- Keeps a toy claw's slider straight as it moves along a slot in the handle.
- Datum: x = 0 at the slider's link pins, forward positive; height 0 at the handle's underside.
- Handle: 2 mm thick, slot 2.6 mm wide.
- Slider: heights 3.1 to 5.1 mm. On its centreline are a mortise from x = −15.3 to −10.9 and a notch from 0.7 to the front edge at 3.6, both 1.95 mm wide.
- The key must lock to the slider without glue.
- A plunger's neck lies above, axis at height 9.25 mm, with two crossed ribs 0.8 mm thick at 45°. A strap at x = −16.3 pulls neck and slider together; the key must pack the space between.
- The plunger's disc comes down to height 3.85 mm between x = −9.6 and −8.2.
- The links push sideways with up to 7 N each, in opposite directions; the key takes the difference.
- Yearly need: 50,000. Handle and slider are 2 mm basswood plywood.

A flat piece set on edge does this, laser cut from the slider's own 2 mm plywood. The part in the slot is 18.6 mm long, so 0.6 mm of play lets the slider tilt by only 1.8°. It reaches 2 mm below the handle and so bears on the slot's full depth even if the slider lifts.

Two prongs rise through the slider, each with a 2 mm hook pointing rearward. The key goes up 2.1 mm ahead of its place and slides back. The space under the hooks is 1.95 mm, so they grip the 2 mm slider. Chamfers of 0.3 mm lead them on.

The prongs end at height 7.7 mm, where the plunger's lower ribs straddle the rear one. Its hook lies under the strap, which clamps a solid stack. The gap between the prongs leaves room for the disc.

CAD program (build123d, mm):

```python
"""Guide key. Stands upright in the base's slot; y is the height above the base's underside."""

import math
from build123d import *

SHEET = 2  # basswood plywood, sanded to this or up to 0.1 over
LEAD_IN = 0.3
END_PLAY = 0.2  # of a link along its pivot pin, in all, on the thinnest sheet
WASHER_T = 1
SLIDER_R = 2
KEY_FRONT, KEY_KEEL = 3.3, 2
PRONG_XS, PRONG_W = (-15.3, 0.7), 2.2  # the rear faces of the key's two prongs, and the rear one's width
HOOK_L = 2  # both prongs hook rearward over the slider; the rear hook packs it against the plunger
KEY_GRIP = 0.05  # the key's interference in the slider, on its faces and under its hooks
BARREL_D = 10.5
RIB_T = 0.8
LINK_Z = SHEET + END_PLAY / 2
SLIDER_Z = LINK_Z + WASHER_T  # its pins' heads and its tie pass between it and the base
AXIS_Z = 2 * SHEET + BARREL_D / 2
PRONG_Z = AXIS_Z - SHEET / 2 - RIB_T / math.sqrt(2)  # the plunger's lower ribs straddle the rear prong


def corners(sketch, *points):
    return [sketch.vertices().sort_by_distance((x, y, 0))[0] for x, y in points]


rear, front = PRONG_XS
hook_z = SLIDER_Z + SHEET - KEY_GRIP
with BuildPart() as key:
    with BuildSketch() as side:
        with Locations((rear, -KEY_KEEL)):
            Rectangle(KEY_FRONT - rear, KEY_KEEL + PRONG_Z, align=Align.MIN)
        fillet(side.vertices().group_by(Axis.Y)[0], SLIDER_R)
        with Locations((rear + PRONG_W, SLIDER_Z)):  # the slider sits between the prongs
            Rectangle(front - rear - PRONG_W, PRONG_Z, align=Align.MIN, mode=Mode.SUBTRACT)
        with Locations(*[(x - HOOK_L, hook_z) for x in PRONG_XS]):
            Rectangle(HOOK_L, PRONG_Z - hook_z, align=Align.MIN)
        chamfer([*side.vertices().group_by(Axis.Y)[-1], *corners(side, *[(x - HOOK_L, hook_z) for x in PRONG_XS])], LEAD_IN)
    extrude(amount=SHEET)

result = key.part
```
